A guide robot's 6.9 kg battery pack, 150 mm wide, 180 mm long and 110 mm high, needs a support on the 4.8 mm mild steel base plate that holds it level, guides it sideways and lets it be drawn out by hand along its length. Measured from the plate's top face and the pack's centre, the pack's underside lies 41.5 mm up, because it leaves over a rim 38 mm high, and two end clamps stand 93.5 mm ahead of and behind the centre. Floor joints can triple the pack's weight to about 200 N; the space is dry, the support is never removed, and 120 are needed a year.

The pack needs a raised, smooth shelf that is open at the end. One piece of 1.9 mm S235, laser-cut and bent, gives shelf, legs and guides without a tool of its own, and welds to the steel plate.

Two legs, 120 mm wide, turn down at the ends and set the height of 41.5 mm. Their outer faces are 164 mm apart, so they stay 11.5 mm inside the clamps. Lips along both sides rise 12 mm above the shelf and leave the pack 0.8 mm of play on each side.

A 90 × 130 mm window lightens the shelf. The weakest section is where the lips end: two strips 15 mm wide, together 18 mm³. With 200 N spread between the legs, the moment there is 2.5 N·m, which gives about 138 MPa against a yield of 235.

The part in CadQuery (millimetres):

```python
"""Battery tray. The origin lies in the shelf's underside, below the pack's centre and 39.6 above the base plate's top face; y runs along the pack."""

import cadquery as cq

SEAM = 0.8  # the pack's play on each side
SKIRT_TOP = 64
T19 = 1.9
PLATE_Z = 25
BATTERY = (150, 180, 110)
BATTERY_Z = SKIRT_TOP + 2.5
TRAY_LIP, TRAY_LEG, TRAY_WINDOW = 14, 120, (90, 130, 12)


def channel(outside, height, length, corner, t):
    """A sheet along y with a flange up each side; the bends' inside radius is the thickness."""
    inner = (
        cq.Workplane("XY", origin=(0, 0, t))
        .box(2 * (outside - t), length, height, centered=(True, True, False))
        .edges("|Y").edges("<Z").fillet(t)
    )
    return (
        cq.Workplane("XY")
        .box(2 * outside, length, height, centered=(True, True, False))
        .edges("|Y").edges("<Z").fillet(2 * t)
        .cut(inner)
        .edges("|X").edges(">Z").fillet(corner)
    )


def battery_tray():
    """A shelf on two legs, with a lip along each side to guide the battery."""
    side, end = BATTERY[0] / 2 + SEAM + T19, BATTERY[1] / 2 - 8
    lips = channel(side, TRAY_LIP, 2 * end - 60, 5, T19)
    legs = (
        channel(end, BATTERY_Z - PLATE_Z, TRAY_LEG, 2, T19)
        .rotate((0, 0, 0), (1, 0, 0), 180)
        .rotate((0, 0, 0), (0, 0, 1), 90)
        .translate((0, 0, T19))
    )
    width, height, radius = TRAY_WINDOW
    window = cq.Workplane("XY").rect(width, height).extrude(T19).edges("|Z").fillet(radius)
    return legs.union(lips).cut(window)


result = battery_tray()
```
